Behind the wall of a transformer's busbar window runs a welded seam that may not be tight everywhere. A second barrier is wanted there, between the 660 V bar and the windings. It lies in a U formed by the core's closed end and, at right angles to it, the inner faces of two taped coils, 57.4 mm apart. The coils' flanges are 26.6 mm wide, and the last ones end 82.6 mm from the closed end. The window's wall stands inside this U and leaves at least 0.45 mm on each side; its seam runs near the middle of the width. Nothing moves or loads the part, but it must stay in place while the case is closed round it. Quantity: 20,000 a year.

The gap is under half a millimetre, so a moulded barrier is out and a film fits. I take self-adhesive polyester, 0.25 mm thick, which leaves about 0.2 mm for the case to slide in.

It is as wide as the coil flanges, 26.6 mm. Current leaking through the seam must then creep about 12 mm along the film before it finds a long edge. The legs run the full 82.6 mm, to the end of the last flanges.

The flat part is a plain strip about 222 mm long, cut with a steel-rule die. It is folded hot at two corners, with 0.5 mm inside radius, and sticks to core and coils, so it needs no holes or tabs.

CAD program (OpenSCAD, mm):

```openscad
// Window liner. Self-adhesive strip, folded into the U of the wound core.
// The core's closed end lies at y = 27, the legs run toward +y, and the width is centred on x = 0.

$fn = 96;

WALL = 2;
SPLIT = 112;
PLAY = 0.2;
CORE_BUILD = 12;
CORE_Y0 = 15;
LEG_Z = 38.5;
COIL_T = 1.7;
WRAP_T = 0.3;
TUBE_H = 15.6;
FLANGE_W = 26.6;
FLANGE_H = TUBE_H + 2 * (COIL_T + WRAP_T);
FLANGE_T = 1.5;
STOP_Y = SPLIT - WALL - 2 * PLAY - FLANGE_T;
LINER_T = 0.25;
LINER_R = 0.5;
LINER_W = FLANGE_W;
LINER_Y0 = CORE_Y0 + CORE_BUILD;
LINER_Y1 = STOP_Y + FLANGE_T;
LINER_Z = LEG_Z - FLANGE_H / 2;
eps = 0.01;

module rounded_rectangle(size, r) {
    offset(r = r)
        square([size.x - 2 * r, size.y - 2 * r], center = true);
}

module outline(inset) {
    translate([LINER_Y1, 0])
        rounded_rectangle(
            [2 * (LINER_Y1 - LINER_Y0 - inset), 2 * (LINER_Z - inset)],
            LINER_R + LINER_T - inset
        );
}

module liner() {
    rotate([90, 0, 90])
        linear_extrude(height = LINER_W, center = true)
            difference() {
                outline(0);
                outline(LINER_T);
                // open end of the U
                translate([LINER_Y1, -LINER_Z - eps])
                    square([LINER_Y1 - LINER_Y0 + eps, 2 * (LINER_Z + eps)]);
            }
}

liner();
```
